Two parallel arms carry the bucket of a 1/14 hydraulic loader. Datum: the arm's pivot, arms lowered; sizes run forward and down.

- Pivot: a welded boss, 18 mm outside. Bucket pin: the same, at 242 / 154.
- Lift cylinder eye at 114 / 89: a pressed bush, 8 mm outside, inside a fork with an 8.8 mm gap.
- Cross tube at 129 / 68: its collar has two M2 screws 22 mm apart, on a line rising rearward at 42°.
- A guard strip, 100 × 8 mm, on the outer face: M1.6 screws 4, 16, 84 and 96 mm from its front end at 220 / 152, rising rearward at 35°.
- The 21 mm lift cylinder lies in the arm's own plane, from a pin at -21 / 62 to the eye. Its fittings stand 17 mm off its axis. The arm must clear them through 78° of lift.
- Bucket stops: two 4 mm plates behind the bucket, in the arm's plane, land on its edge. Rolled back 42°, one meets the flat from 205 / 97 to 213 / 109; dumped 124°, the other meets the straight underside between the bucket boss and 123 / 108.
- Working loads: 810 N rearward at the bucket pin, 890 N at the eye.
- 600 a year.

All the interfaces lie in one plane, so the arm is a single laser-cut plate of 5 mm S355. It fits the 8.8 mm fork and gives the guard's M1.6 screws 3 mm of thread.

The outline wraps the bucket boss at 15 mm radius and the pivot boss at 12 mm, then deepens between them, where the cylinder and the cross tube load it. The underside is hollowed behind the cylinder eye, because the cylinder lies in the same plane and its fittings come close at full lift.

The narrowest part behind the bucket boss is about 23 mm deep. The 810 N acts 9 mm off its middle: 810 × 9 / (5 × 23² / 6) = 17 MPa, plus 7 MPa of direct pressure. Further back, where the arm is 44 mm deep, it acts 48 mm off: 810 × 48 / (5 × 44² / 6) = 24 MPa, plus 4 MPa. Strength is ample.

The boss holes are 18.2 mm, so the bosses drop in for welding and their bores are reamed in line afterwards. Laser cutting is too coarse for the eye's press fit and for the M1.6 core holes: the eye is reamed to 8 mm, and the cores are drilled 1.25 mm and tapped. Two 2.4 mm holes let screws hold the cross tube's collar while it is welded. The 11, 9 and 3.2 mm holes carry nothing.

The part in FreeCAD (millimetres):

```python
"""Arm, lowered. y runs rearward and z up; the arm's pivot is at y = -80, z = 194."""

import math
import FreeCAD as App
import Part
from FreeCAD import Vector

ARM_PIVOT, BUCKET_PIVOT = (-80, 194), (-322, 40)
LIFT_EYE = (-194, 105)
CLEAR = {1.6: 1.9, 2: 2.4, 2.5: 2.9, 3: 3.4, 4: 4.5, 5: 5.5}
ARM_T = 5
CROSS_TUBE = (-209, 126)


def step(start, length, angle):
    """The point so far from start, at that angle."""
    return (start[0] + length * math.cos(math.radians(angle)), start[1] + length * math.sin(math.radians(angle)))


def heading(a, b):
    return math.degrees(math.atan2(b[1] - a[1], b[0] - a[0]))


def outline(corners):
    """A face at x = 0 through corners (y, z): (u, v) is sharp, (u, v, r) is rounded, and ((u, v), r) wraps a boss."""
    boss = [isinstance(c[0], tuple) for c in corners]
    spots = [c[0] if b else c[:2] for c, b in zip(corners, boss)]
    hand = math.copysign(1, sum(a[0] * b[1] - a[1] * b[0] for a, b in zip(spots, spots[1:] + spots[:1])))
    turns = [[Vector(0, *p)] for p in spots]
    for k, corner in enumerate(corners):
        if boss[k]:
            (centre, r), before, after = corner, spots[k - 1], spots[(k + 1) % len(spots)]
            first = heading(centre, before) + hand * math.degrees(math.acos(r / math.dist(centre, before)))
            last = heading(centre, after) - hand * math.degrees(math.acos(r / math.dist(centre, after)))
            sweep = hand * (last - first) % 360
            turns[k] = [Vector(0, *step(centre, r, first + hand * share * sweep)) for share in (0, 0.5, 1)]
    for k, corner in enumerate(corners):
        if len(corner) == 3:
            point, r = Vector(0, *corner[:2]), corner[2]
            a = (turns[k - 1][-1] - point).normalize()
            b = (turns[(k + 1) % len(turns)][0] - point).normalize()
            half = a.getAngle(b) / 2
            crown = point + (a + b).normalize() * (r / math.sin(half) - r)
            turns[k] = [point + a * (r / math.tan(half)), crown, point + b * (r / math.tan(half))]
    edges = []
    for turn, following in zip(turns, turns[1:] + turns[:1]):
        if len(turn) == 3:
            edges.append(Part.Arc(*turn).toShape())
        edges.append(Part.LineSegment(turn[-1], following[0]).toShape())
    return Part.Face(Part.Wire(edges))


ARM_TIP_R = 15
ARM_BROW = ((-285, 97), (-293, 85))
ARM_BELLY = (-203, 86)
BOSS_D = 18
COLLAR_SPOTS = [step(CROSS_TUBE, way * 11, 42) for way in (1, -1)]
STRIP_START = (-300, 42)
STRIP_ANGLE = 35
STRIP_L = 100
STRIP_SPOTS = [step(STRIP_START, s, STRIP_ANGLE) for s in (4, 16, STRIP_L - 16, STRIP_L - 4)]


def make_arm():
    arm = outline([(ARM_PIVOT, 12), (-193, 176, 30), (-252, 108, 45), *ARM_BROW, (-294, 63, 18), (-311, 55), (BUCKET_PIVOT, ARM_TIP_R), (*ARM_BELLY, 20), (-194, 96), (LIFT_EYE, 8),
                   (-189.5, 114), (-189.5, 118), (-150, 151.5, 90), (-100, 175.5)]).extrude(Vector(ARM_T, 0, 0))
    holes = []
    for d, spots in ((BOSS_D + 0.2, [ARM_PIVOT, BUCKET_PIVOT]), (8, [LIFT_EYE]), (11, [(-164, 161)]), (9, [(-254, 85)]),
                     (3.2, [(-152, 167), (-119, 182), (-98, 194)]), (CLEAR[2], COLLAR_SPOTS), (1.6, STRIP_SPOTS)):
        holes += [Part.makeCylinder(d / 2, ARM_T, Vector(0, y, z), Vector(1, 0, 0)) for y, z in spots]
    return arm.cut(holes)


result = make_arm()
Part.show(result)
```
